- One of four struts that hang a drone's liquid tank and battery tray below its body plate.
- Span: 104.5 mm, from the plate's underside to the tray's top face.
- Above: an M6 screw reaches 13.7 mm into the strut. Below: an M6 bolt on the same axis reaches 12.3 mm.
- Load: the four share about 200 N. In hard braking or a turn, allow as much again sideways, from any direction: 50 N each at the lower end.
- A battery slides past; the tray's lip stands 16.9 mm from the strut's axis.
- Outdoors, spray and washing.
- Mass counts, as this flies.
- 1200 a year.

The upright load of 50 N is nothing for a metal strut; the sideways load sizes it. As a cantilever it sees 50 N x 104.5 mm = 5.2 N m.

A plain 10 mm rod would hold the M6 threads but see about 61 MPa at its threaded end, and sway. I add four thin ribs to make a cross, 22 mm wide and 2.2 mm thick. Round the threaded hole the second moment rises from about 430 to 2100 mm⁴, and stress falls to about 27 MPa. A cross with equal arms is equally stiff in every direction, which the load asks for. Its half width of 11 mm stays clear of the tray's lip.

The section is constant, so it is extruded in 6063 and sawn to length. The 10 mm core leaves 2 mm of metal round the thread. Each end is tapped 16 mm deep, more than either screw reaches, so neither can bottom before it clamps.

The part in CadQuery (millimetres):

```python
"""Tank hanger."""

import math
import cadquery as cq

ARM_Z = 500
PITCH = {3: 0.5, 4: 0.7, 5: 0.8, 6: 1}
TANK_DECK = 368
PLATE_T = 2.28
CLAMP_H = 24
PLATE_TOP = ARM_Z - CLAMP_H
PLATE_UNDER = PLATE_TOP - PLATE_T
TRAY_T = 1.21
HANGER_W = 22
HANGER_HUB, HANGER_RIB, HANGER_THREAD = 10, 2.2, 16  # the struts are cross-shaped, as stiff sideways as lengthways
HANGER_H = PLATE_UNDER - TANK_DECK - TRAY_T


def tan(degrees):
    return math.tan(math.radians(degrees))


core, deep = (6 - PITCH[6]) / 2, HANGER_THREAD + 3
tapped = (
    cq.Workplane("XZ")
    .polyline([(0, 0), (3, 0), (3, HANGER_THREAD), (core, HANGER_THREAD), (core, deep), (0, deep + core * tan(31))])
    .close()
    .revolve(360, (0, 0), (0, 1))
)

part = cq.Workplane("XY").circle(HANGER_HUB / 2).extrude(HANGER_H)
for angle in (0, 90):
    part = part.union(cq.Workplane("XY").slot2D(HANGER_W, HANGER_RIB, angle).extrude(HANGER_H))
part = (
    part.edges("|Z")
    .filter(lambda e: math.hypot(e.Center().x, e.Center().y) < HANGER_HUB / 2 + 0.1)
    .fillet(1)
)

result = part.cut(tapped).cut(tapped.rotate((0, 0, HANGER_H / 2), (1, 0, HANGER_H / 2), 180))
```
